- Passes the tilt torque of a small pan-tilt head from a servo horn to the edge of a cradle plate.
- Datum: the tilt axis, at the face towards the cradle. The horn's arm points up.
- Horn: its 7 mm hub comes through from the cradle side and must be centred. Its arm lies on the datum face, with a hole for a 1.7 mm screw 8 mm up.
- Cradle: a 5.5 mm wide edge on the datum face, from 12 mm below the axis to 19.2 mm above, with a recess 1.6 mm deep for the horn from 3.8 mm below to 10.3 mm above. It takes M2 screws 7.5 mm below and 15.5 mm above.
- Screws: wafer heads 0.6 mm high, 4 mm wide on the M2 screws and 3 mm on the 1.7 mm one.
- Servo: its 11.6 mm collar turns 2.7 mm outside the datum face, and partly covers the lower screw. A gear dome beside the collar, just as high, reaches 8.9 mm from the axis and passes over the lower screw and the arm screw at the ends of the tilt.
- Loads: 0.15 N m at stall, and 20 N across the axis when the head is knocked.
- Dry classrooms; the mechanism should be visible. 3,000 a year.

Only 2.7 mm is free between the cradle and the servo's collar, so I use 2.3 mm clear acrylic and keep 0.4 mm to run in. No screw head may stand proud there. All three sit in flat counterbores 0.8 mm deep, over a 1.5 mm floor. A conical countersink would wedge the acrylic apart.

The blank is laser-cut, 30 × 13 mm. The length gives each M2 screw 3.5 mm to the end, and the width leaves 3 mm beside the hub.

The holes that locate are machined in one set-up: a 7.05 mm seat for the hub, 2.05 mm for the M2 screws and 1.75 mm for the arm screw. A 0.3 mm chamfer leads the hub in.

At stall the arm screw takes 0.15 / 0.008 = 19 N, and the M2 pair, 23 mm apart, 6.5 N each. A knock puts up to 20 × 15.5 / 23 = 13.5 N on the lower one.

The part in FreeCAD (millimetres):

```python
"""Cheek, which joins the tilt horn to the cradle plate: the tilt axis is z, the outer face z = 0, the datum face towards the cradle z = 2.3, and the horn's arm lies along +x."""

import FreeCAD as App
import Part
from FreeCAD import Vector

THIN = 2.3
M2_CLOSE_HOLE = 2.05  # drilled; it locates its screw
LEAD_IN = 0.3  # chamfer at the mouth of a seat
CHEEK_W = 13
CHEEK_L = 30
CHEEK_TOP = 19  # above the tilt axis
CHEEK_R = (6, 3)  # lower and upper corners
CHEEK_SCREW_EDGE = 3.5  # from each end of the cheek to its screw
CHEEK_FLOOR = 1.5  # left under the screw heads, which lie in flat counterbores below the cheek's face
HUB_SEAT = 7.05  # drilled with the screws' holes, to centre the cheek on the tilt horn's hub
ARM_SCREW_HOLE = 1.75
CHEEK_SCREW_SEAT = 4.2  # counterbore
ARM_SCREW_SEAT = 3.2  # counterbore
ARM_PITCH = 2
HORN_REACH = 10
ARM_SCREW_AT = HORN_REACH - ARM_PITCH  # in the arm's last hole
CHEEK_SCREWS_AT = (CHEEK_TOP - CHEEK_L + CHEEK_SCREW_EDGE, CHEEK_TOP - CHEEK_SCREW_EDGE)  # below and above the tilt axis

cheek = Part.makeBox(CHEEK_L, CHEEK_W, THIN, Vector(CHEEK_TOP - CHEEK_L, -CHEEK_W / 2, 0))
for end, radius in zip((CHEEK_TOP - CHEEK_L, CHEEK_TOP), CHEEK_R):
    corners = [
        e for e in cheek.Edges
        if abs(e.Length - THIN) < 1e-6 and all(abs(v.X - end) < 1e-6 for v in e.Vertexes)
    ]
    cheek = cheek.makeFillet(radius, corners)

cuts = [
    Part.makeCylinder(HUB_SEAT / 2, THIN + 2, Vector(0, 0, -1)),
    Part.makeCone(HUB_SEAT / 2 + LEAD_IN, HUB_SEAT / 2, LEAD_IN, Vector(0, 0, THIN), Vector(0, 0, -1)),
]
for high in CHEEK_SCREWS_AT:
    cuts.append(Part.makeCylinder(M2_CLOSE_HOLE / 2, THIN + 2, Vector(high, 0, -1)))
    cuts.append(Part.makeCylinder(CHEEK_SCREW_SEAT / 2, THIN - CHEEK_FLOOR, Vector(high, 0, 0)))
cuts.append(Part.makeCylinder(ARM_SCREW_HOLE / 2, THIN + 2, Vector(ARM_SCREW_AT, 0, -1)))
cuts.append(Part.makeCylinder(ARM_SCREW_SEAT / 2, THIN - CHEEK_FLOOR, Vector(ARM_SCREW_AT, 0, 0)))

for tool in cuts:
    cheek = cheek.cut(tool)

result = cheek.removeSplitter()
Part.show(result)
```
